An air cylinder of 50 mm stroke turns a vacuum valve's shaft by 90° through this lever, with equal leverage at both ends of the stroke, in ordinary plant air. The shaft's end is 12 mm across, with a 5 mm cross-hole for a 20 mm long spring pin, square to the line from the shaft to the cylinder's 8 mm clevis pin; the clevis has a gap of 11 mm, and the cylinder pushes with up to 1,178 N, also if the valve jams halfway. A guard encloses the drive, with its walls 11.5 mm above and 44.5 mm below the shaft's axis, and the clevis pin swings through the lowest point; 300 pumps a year take one each.

For 90° from 50 mm, the pin must move along the chord of a quarter circle, so the radius is 50/√2 = 35.4 mm. At both ends the lever is then 25 mm.

The outline is laser-cut from 10 mm S355 plate and the holes are finished afterwards; zinc plating keeps off rust in plant air. In the 11 mm clevis, 10 mm leaves 0.5 mm at each side.

The hub is 20 mm across, as long as the spring pin, and clears the guard's upper wall by 1.5 mm. The eye is 16 mm across, which leaves 4 mm round its 8 mm hole. At the bottom of the swing it reaches 35.4 + 8 = 43.4 mm, 1.1 mm short of the guard.

A jam at mid-stroke gives 1,178 N × 35.4 mm = 42 Nm. The weakest section is at the cross-hole, where 4 × 5 mm of steel remains at each side of the bore, 16 mm apart: 42,000 / 16 / 20 = 130 MPa, against a yield of 355 MPa. The cross-hole runs square to the arm, so a drill reaches it from the hub's side.

The model, in CadQuery:

```python
"""Crank."""

from math import asin, cos, sin, sqrt
import cadquery as cq

JOURNAL_D = 12
STROKE = 50
CRANK_R, CRANK_T, CRANK_HUB, CRANK_EYE, CROSS_PIN_D = STROKE / sqrt(2), 10, 10, 8, 5
PIN_D = 8


def crank_outline():
    lean = asin((CRANK_HUB - CRANK_EYE) / CRANK_R)
    hub = (CRANK_HUB * sin(lean), CRANK_HUB * cos(lean))
    eye = (CRANK_R + CRANK_EYE * sin(lean), CRANK_EYE * cos(lean))
    return (
        cq.Workplane("XY")
        .moveTo(*hub)
        .threePointArc((-CRANK_HUB, 0), (hub[0], -hub[1]))
        .lineTo(eye[0], -eye[1])
        .threePointArc((CRANK_R + CRANK_EYE, 0), eye)
        .close()
    )


crank = (
    crank_outline()
    .extrude(CRANK_T / 2, both=True)
    .faces(">Z")
    .workplane(origin=(0, 0, 0))
    .hole(JOURNAL_D)
    .faces(">Z")
    .workplane(origin=(CRANK_R, 0, 0))
    .hole(PIN_D)
)
cross_pin = cq.Workplane("XZ").circle(CROSS_PIN_D / 2).extrude(2 * CRANK_HUB, both=True)

result = crank.cut(cross_pin)
```
